- Surrounds the live bolted joint inside a rubber T connector, so that no air there sees a voltage.
- Positions are from the crossing of the barrel's axis (x) and the leg's axis (z, up).
- Bushing cone: 46 mm tip at x = -9.5, widening by 1 mm per 9 towards minus x. Insulating plug: the same tip and taper, from x = 17 towards plus x. Both are squeezed by their rubber sockets.
- Between them: a lug 34 mm wide, a screw and 30 mm washers.
- Lug barrel: 34 mm across, down to z = -112; crimping lengthens it by up to 10 mm and may bulge it. A cable adapter, 48 mm across, starts at z = -122.
- An earthed screen surrounds it, 74 mm inside along the barrel and 78 down the leg. Leave 12 mm for insulation.
- 13.9 kV in service, 125 kV impulse.
- Three mould cores at most; 30,000 a year.

This piece must touch live metal, wrap all the air round it and show the insulation a smooth outside. Carbon-filled EPDM does that and bonds to the rubber injected round it.

The cross tube is 50 mm outside, which leaves 12 mm to the earthed screen. It runs from x = -24 to 24 and so laps the bushing's tip by 14.5 mm and the plug's by 7. A 38 mm chamber clears the lug and washers.

The stem's bore grips the 34 mm lug at 32 mm, which makes the electrical contact. Below z = -48 it opens to 36 mm for the crimped barrel. A bell, 54 mm outside, laps the adapter's nose by 15 mm.

The free ends are rounded by 1.5 to 3 mm to keep the field down. The stress on the tube is 13.9/(25 × ln(37/25)) = 1.4 kV/mm. Every bore opens towards its own end, so three plain cores draw out.

The part in FreeCAD (millimetres):

```python
"""Inner screen. The bores are those of the whole connector: its cuff, which passes over a collar at the bushing's foot,
and its leg's mouth lie beyond the ends of this piece, and cut nothing here."""

import math

import FreeCAD as App
import Part
from FreeCAD import Vector

GRIP, CONE_GRIP = 1, 0.75  # interference a side at a rubber seat, and on the type C cone; the rubber is drawn unstretched
CONE_TIP_D, CONE_FOOT_D, CONE_L, COLLAR_D = 46, 56, 90, 70
TAPER = (CONE_FOOT_D - CONE_TIP_D) / 2 / CONE_L
LUG_D = 34
PALM_T = 16
PALM_L = 42
BARREL_L = 70
CRIMP_ROOM = 10  # the barrel grows as it is crimped
WASHER_T = 3
SPRING_H = 4.5
SCREW_HEX_L = 8
ROD_PROUD = 1.5
CUP_L = 7
INSERT_PROUD = 0.5
PLUG_L = 64
CONTACT_X = -PALM_T / 2
TIP_X = CONTACT_X - ROD_PROUD
FOOT_X = TIP_X - CONE_L
SEAT_X = PALM_T / 2 + WASHER_T + SPRING_H
INSERT_X = SEAT_X + SCREW_HEX_L - CUP_L
PLUG_X = INSERT_X + INSERT_PROUD
REAR_X = PLUG_X + PLUG_L
CUFF_L = 12
LEG_L = 228
LEG_MOUTH_D = 53
FLARE, FLARE_L = 1.5, 6  # lead-in of the cuff and of the leg's mouth
MOUTH_X = FOOT_X - CUFF_L
SHIELD_D, SHIELD_FROM, SHIELD_TO, CHAMBER_D = 50, -24, 24, 38
STEM_D, STEM_BORE, STEM_GRIP_TO, BELL_D, BELL_LAP = 42, 36, -48, 54, 15
ADAPTER_D = 48
ADAPTER_Z = -PALM_L - BARREL_L - CRIMP_ROOM
ADAPTER_GRIP = 0.2  # a side, without a cable; swollen by the core, it grips by 0.8 to 2.5
RAMP_L = 10
CUFF_Z = CUFF_L - LEG_L
ENTRY_Z = CUFF_Z + RAMP_L
ORIGIN, AXIS_X, AXIS_Z = Vector(0, 0, 0), Vector(1, 0, 0), Vector(0, 0, 1)
UPRIGHT = App.Placement(ORIGIN, App.Rotation(Vector(0, 1, 0), -90))


def section(*corners, plane=App.Placement()):
    """A half section to revolve. Each corner is (along the axis, radius), with its rounding as a third."""
    points = [plane.multVec(Vector(c[0], 0, c[1])) for c in corners]
    edges, joints = [], []
    for i, (point, corner) in enumerate(zip(points, corners)):
        if len(corner) == 2:
            joints.append((point, None, point))
            continue
        r = corner[2]
        back = (points[i - 1] - point).normalize()
        ahead = (points[(i + 1) % len(points)] - point).normalize()
        half = back.getAngle(ahead) / 2
        reach = r / math.tan(half)
        middle = point + (back + ahead).normalize() * (r / math.sin(half) - r)
        joints.append((point + back * reach, middle, point + ahead * reach))
    for i, (start, middle, end) in enumerate(joints):
        if middle is not None:
            edges.append(Part.Arc(start, middle, end).toShape())
        edges.append(Part.LineSegment(end, joints[(i + 1) % len(joints)][0]).toShape())
    return Part.Face(Part.Wire(edges))


def cone_r(depth):
    """Radius of the bushing's cone or the plug's, so far from its tip."""
    return CONE_TIP_D / 2 + TAPER * depth


def cuff_bore():
    """Corners of the cuff, which flares to pass over the bushing's collar."""
    r = COLLAR_D / 2 - GRIP
    return [(MOUTH_X, 0), (MOUTH_X, r + FLARE), (MOUTH_X + FLARE_L, r), (FOOT_X, r)]


def leg_mouth():
    """Corners of the leg's mouth, which flares to take the adapter's collar."""
    r = LEG_MOUTH_D / 2
    return [(CUFF_Z, r), (FLARE_L - LEG_L, r), (-LEG_L, r + FLARE)]


def cross_bore():
    """Cuff, type C socket, bolt chamber and plug socket."""
    half = section(*cuff_bore(), (FOOT_X, cone_r(CONE_L) - CONE_GRIP, 2), (TIP_X, cone_r(0) - CONE_GRIP),
                   (TIP_X, CHAMBER_D / 2), (PLUG_X, CHAMBER_D / 2), (PLUG_X, cone_r(0) - GRIP),
                   (REAR_X, cone_r(PLUG_L) - GRIP), (REAR_X, 0))
    return half.revolve(ORIGIN, AXIS_X, 360)


def leg_bore():
    """The seat that grips the lug, the room for its crimp, and the adapter's socket with its lead-in."""
    seat, socket = LUG_D / 2 - GRIP, ADAPTER_D / 2 - ADAPTER_GRIP
    half = section((0, 0), (0, seat), (STEM_GRIP_TO, seat), (STEM_GRIP_TO - 6, STEM_BORE / 2), (ADAPTER_Z, STEM_BORE / 2),
                   (ADAPTER_Z, socket), (ENTRY_Z, socket), *leg_mouth(), (-LEG_L, 0), plane=UPRIGHT)
    return half.revolve(ORIGIN, AXIS_Z, 360)


def shield():
    """The outside of the inner screen."""
    barrel = section((SHIELD_FROM, 0), (SHIELD_FROM, SHIELD_D / 2, 1.5), (SHIELD_TO, SHIELD_D / 2, 2), (SHIELD_TO, 0))
    stem = section((0, 0), (0, STEM_D / 2), (ADAPTER_Z + 18, STEM_D / 2, 10), (ADAPTER_Z + 3, BELL_D / 2, 10),
                   (ADAPTER_Z - BELL_LAP, BELL_D / 2, 3), (ADAPTER_Z - BELL_LAP, 0), plane=UPRIGHT)
    return barrel.revolve(ORIGIN, AXIS_X, 360).fuse(stem.revolve(ORIGIN, AXIS_Z, 360)).removeSplitter()


screen = shield().cut(cross_bore()).cut(leg_bore())

result = screen.removeSplitter()
Part.show(result)
```
